- Eight of these hold the plastic skirt of an indoor robot above its base plate: 12,000 a year.
- Lower end: stands on an 8 mm steel plate and is held by an M4 × 16 screw from below.
- Upper end: carries a skirt tab, 2.4 mm thick, whose underside is 142 mm above the plate. An M4 × 10 screw holds it from above and is undone whenever the skirt comes off.
- On the way up it passes a 13.6 mm hole in a plastic ledge, 18.5 to 21 mm above the plate.
- On some of them a rib inside the skirt bears sideways, 56 mm above the plate, and passes on knocks from feet and trolleys.
- Cables may be tied to it.
- Indoors, with some mop water.

A plain round post, turned to length and tapped at both ends, meets this with no other feature. The length of 142 mm is the one size that sets the skirt's height, and facing both ends on the lathe keeps it true.

The diameter is 12 mm. That passes the 13.6 mm hole in the ledge with 0.8 mm all round, and gives each end a broad foot to stand square under its screw when a knock comes from the side. Being round, it needs no turning to line up with the skirt's rib.

The M4 threads are 10 mm deep. The lower screw reaches 16 − 8 = 8 mm in and the upper one 10 − 2.4 = 7.6 mm, nearly two diameters, which suits aluminium threads that are undone in service. 6061 bar needs no coating indoors. The ends have 0.5 mm chamfers.

The part in CadQuery (millimetres):

```python
"""Skirt post."""

import math
import cadquery as cq

TAB_Z = (187, 189.4)
CHASSIS_Z = (37, 45)
SKIRT_POST_D = 12
PITCH = {3: 0.5, 4: 0.7, 5: 0.8, 6: 1.0, 8: 1.25}
TAP_DRILL = {3: 2.5, 4: 3.3, 5: 4.2, 6: 5.0, 8: 6.8}


def tan(degrees):
    return math.tan(math.radians(degrees))


def post(d, length, thread, deep):
    core, drilled = TAP_DRILL[thread] / 2, deep + 3 * PITCH[thread]
    bar = cq.Workplane("XY").circle(d / 2).extrude(length).edges("%CIRCLE").chamfer(0.5)
    hole = (
        cq.Workplane("XZ")
        .polyline([(0, 0), (thread / 2 + 0.3, 0), (thread / 2, 0.3), (thread / 2, deep), (core, deep), (core, drilled), (0, drilled + core / tan(59))])
        .close()
        .revolve(360, (0, 0, 0), (0, 1, 0))
    )
    return bar.cut(hole).cut(hole.mirror("XY", (0, 0, length / 2)))


result = post(SKIRT_POST_D, TAB_Z[0] - CHASSIS_Z[1], 4, 10)
```
